- Two batteries of 5.5 kg stand side by side in a robot, each 181 x 77 mm in plan and touching along the long side. A metal hoop crosses above them, and this pad fills the gap.
- The underside of the hoop's main strip is flat for 177 mm along the batteries and 60 mm across their joint, centred on it. It ends in bends.
- Nominal gap between hoop and battery tops: 5.5 mm; battery heights vary.
- Lifting straps lie on the tops, from 31.5 mm either side of the joint.
- Must hold both batteries down in jolts of 3 g.
- Stays on the hoop when that is lifted off. 25 a year.

Battery heights vary, so the hoop can't bear on them directly. A foam pad 8 mm thick in a 5.5 mm gap is squeezed by 2.5 mm. It still presses on a battery that is a little low, and gives way to one that is high.

It measures 177 x 60 mm, the whole flat of the hoop's main strip, with 5 mm corners. Centred on the joint, it puts 30 mm on each battery, so one pad holds both. It stops 1.5 mm short of the straps, which stay free to pull.

A 3 g jolt puts 11 x 9.81 x 3 = 324 N on 10,620 mm2, or about 0.03 MPa, which a firm foam carries. The plain outline is cut from sheet without a die and glued under the hoop.

The part in build123d (millimetres):

```python
"""Hoop pad."""

from build123d import *

BEND = 4
BATTERY = (181, 77, 167)  # 12 V 17 Ah block
HOOP_PAD_T = 8
SIDE_PAD_GAP = 2
TRAY_ROOM = BATTERY[0] / 2 + SIDE_PAD_GAP
HOOP_W = 60


def pierced(outline, t, *holes):
    """A flat plate from its outline, with holes (diameter, places)."""
    with BuildPart() as plate:
        extrude(outline, amount=t, dir=(0, 0, 1))
        for d, places in holes:
            with Locations(*places):
                Hole(d / 2)
    return plate.part


def oblong(length, width, r, at=(0, 0)):
    with BuildSketch() as face:
        with Locations(at):
            RectangleRounded(length, width, r)
    return face.sketch


result = pierced(oblong(2 * (TRAY_ROOM - BEND), HOOP_W, 5), HOOP_PAD_T)
```
